A low-profile network card lies flat behind a server's front panel and is held there by this bracket, which follows the PCIe full-height outline: 120 x 18.42 mm with a 10.2 mm tip and a 19.05 mm tab. Take x from the tab, y from the long centreline and depth from the outer face. The card's underside is at y = -6.3 and the card is 1.57 mm thick, with M3 screws entering from above at x = 40.5 and 91, 8 mm deep. On it sits a QSFP cage, 19.15 x 9.3 mm, centred at x = 56.5; spring fingers on top of the cage must touch clean conductive metal. An M3 screw in the panel holds the tab at y = -9.2, 5.08 mm in front of the outer face, and the bracket must lift off it once loosened. Cooling air is welcome. 2,000 a year.

The standard fixes the outline; the cage and the card's seat are left to solve. The bracket is 0.8 mm DC01 steel, turret-punched, bent and then nickel-plated. Plating after cutting also covers the cut edges, which the cage's spring fingers touch.

The cage opening is 19.6 x 9.7 mm, about 0.2 mm clear all round. The fingers stand 0.35 mm above the cage and so press on its upper edge.

Two ears, 7.5 mm wide, are bent back under the card, with their upper faces at its underside. Sheet of 0.8 mm holds too little thread for M3, so each ear has an extruded collar 1 mm high, tapped. The bracket is cut away around both ears to free the bends.

The tab's notch is 4.4 mm wide and open at the lower edge, so the bracket rises off the loosened screw. Twenty-two 1.5 mm holes beside the cage let air in.

The part in CadQuery (millimetres):

```python
"""Card bracket."""

import cadquery as cq

T = 1  # the front panel's sheet: the bracket's outer face lies this far behind the panel's front, from which CARD_HOLES give their y
COLLAR_H = 1
CARD_T = 1.57
RISER_X = -100
EDGE_X = RISER_X - 4.5  # the finger edge of a seated card
CARD_Z = 22.2
BRACKET_T, BRACKET_W, BRACKET_Z, FULL = 0.8, 18.42, 28.5, 120
TIP_PAST, TAB_W, TAB_OFFSET, TAB_NOTCH = 15, 19.05, 3.17, 5.08  # PCIe bracket: tip past the finger edge; tab's width, its offset, its notch from the face
TAB_X = EDGE_X + TIP_PAST - FULL
CAGE_X = -153
CARD_HOLES = [(-169, 9), (-118.5, 9)]


def bent(plane, corner, foot, leg, t=BRACKET_T):
    """The section of a bent sheet, by its outer corner and the ends of its two legs."""
    u, v = corner
    s = t if leg > v else -t
    return (
        plane.moveTo(foot, v)
        .lineTo(u + 2 * t, v)
        .tangentArcPoint((u, v + 2 * s), relative=False)
        .lineTo(u, leg)
        .lineTo(u + t, leg)
        .lineTo(u + t, v + 2 * s)
        .tangentArcPoint((u + 2 * t, v + s), relative=False)
        .lineTo(foot, v + s)
        .close()
    )


def slot_bracket(length):
    """A PCIe bracket, lying along x from its tab; the outside is up. Its notch lifts off the loosened screw."""
    half, tip = BRACKET_W / 2, 10.2 / 2
    tab = bent(
        cq.Workplane("XZ", origin=(0, TAB_W - half - TAB_OFFSET, 0)), (0, -BRACKET_T), 6, 11.4
    ).extrude(TAB_W)
    plate = (
        cq.Workplane("XY", origin=(0, 0, -BRACKET_T))
        .polyline([(3, -half), (length - 11.4, -half), (length - 7.3, -tip), (length, -tip), (length, tip), (length - 7.3, tip), (length - 11.4, half), (3, half)])
        .close()
        .extrude(BRACKET_T)
    )
    notch = cq.Workplane("YZ").center(-half - 2, TAB_NOTCH).slot2D(4 + 4.4, 4.4).extrude(BRACKET_T)
    return tab.union(plate).cut(notch)


cage, seat = CAGE_X - TAB_X, CARD_Z - BRACKET_Z
below = cq.Workplane("XY", origin=(0, 0, -BRACKET_T))

opening = below.center(cage, seat + CARD_T + 4.65).rect(19.6, 9.7).extrude(BRACKET_T)
vents = (
    below.pushPoints([(cage + s * (12.3 + 2.2 * i), -2.2 + 2.6 * j + 1.3 * (i % 2)) for s in (-1, 1) for i in range(3) for j in range(4 - i % 2)])
    .circle(1.5 / 2)
    .extrude(BRACKET_T)
)
reliefs = below.pushPoints([(x - TAB_X, seat - 2) for x, _ in CARD_HOLES]).rect(9.5, 6.6).extrude(BRACKET_T)
bracket = slot_bracket(FULL).cut(opening).cut(vents).cut(reliefs)

for x, y in CARD_HOLES:  # two ears carry the card
    ear = bent(
        cq.Workplane("YZ", origin=(x - TAB_X - 3.75, 0, 0)), (seat - BRACKET_T, 0), seat + 3, T - y - 3.75
    ).extrude(7.5)
    bracket = bracket.union(ear)

# Extruded holes, tapped M3, on the face that they rise from.
collars = cq.Workplane("XZ", origin=(0, seat - BRACKET_T, 0)).pushPoints([(x - TAB_X, T - y) for x, y in CARD_HOLES])
bracket = bracket.union(collars.circle((3 + BRACKET_T) / 2).extrude(COLLAR_H))
bracket = bracket.cut(collars.circle(1.5).extrude(BRACKET_T + COLLAR_H, both=True))

result = bracket
```
